Between a drone's frame and the fold hinge of each rear arm runs a fixed length of tube, 31.75 mm outside, which also carries two 6 mm leads and one of 3 mm. With distances measured inward from the hinge pin, the hinge's socket (bore 31.95 mm) takes the tube from 36 to 74 mm and has screw holes for M2.5 at 50 and 64 mm, four round each, two parallel to the pin and two square to it; the frame's clamp grips it from 182 to 244 mm and has one M3 screw hole at 213 mm, plumb on top. The pin must lean 1.5 degrees from plumb, one way on the left arm and the other way on the right, and the rotor pulls up with at most 320 N, 523 mm beyond the pin; 300 are needed yearly.

The worst bending is at the clamp's outer face: 320 N x (523 + 182) mm = 226 N m. A 2.4 mm wall gives a section modulus of 1,511 mm³, so 150 MPa, against 240 at yield for 6061-T6. It also leaves a 26.95 mm bore for the leads and enough metal for tapped threads.

It is stock tube, sawn to 211 mm, from the socket's seat at 36 mm to 3 mm past the clamp. Drilling and tapping are all that follows before anodising.

Eight M2.5 holes match the socket. The lean comes from the M3 hole at 213 mm, set 1.5 degrees off the pin's direction. A second one on the opposite side, off by the same angle, serves the other arm. The tube is turned over, and one piece does for left and right.

The part in OpenSCAD (millimetres):

```openscad
// Rear inner tube.

$fn = 96;

TUBE_D = 31.75;
TUBE_WALL = 2.4;
TUBE_START = 38;
ROOT_STATIONS = [47, 97];
PIN_STATION = 285;
HINGE_ROLL = -1.5;  // lifts the folded front rotors over the rear ones
CLOCK_SCREW = 3;  // countersunk through a clamp into its tube
SOCKET_SCREW = 2.5;
FORK_SEAT = 36;
FORK_SCREWS = [50, 64];
eps = 0.01;

// A hole down through the wall, at x along the tube and turned about its axis.
module wall_hole(x, turn, d, depth = 5) {
    rotate([turn, 0, 0])
        translate([x, 0, TUBE_D / 2 - depth])
            cylinder(d = d, h = depth + eps);
}

// Four screws round a socket at each station.
module socket_screws(stations) {
    for (turn = [0, 90, 180, 270], x = stations)
        wall_hole(x, turn, SOCKET_SCREW);
}

// The holes that fix an inner tube's roll and length in the root clamp: one for a left arm, and one for a right.
module inner_clocks() {
    for (turn = [-HINGE_ROLL, 180 + HINGE_ROLL])
        wall_hole((ROOT_STATIONS[0] + ROOT_STATIONS[1]) / 2 - PIN_STATION, turn, CLOCK_SCREW);
}

module arm_tube(start, end) {
    translate([start, 0, 0])
        rotate([90, 0, 90])
            linear_extrude(end - start)
                difference() {
                    circle(d = TUBE_D);
                    circle(r = TUBE_D / 2 - TUBE_WALL);
                }
}

// x = 0 lies at the hinge pin.
module rear_inner_tube() {
    difference() {
        arm_tube(TUBE_START - PIN_STATION, -FORK_SEAT);
        socket_screws([for (x = FORK_SCREWS) -x]);
        inner_clocks();
    }
}

rear_inner_tube();
```
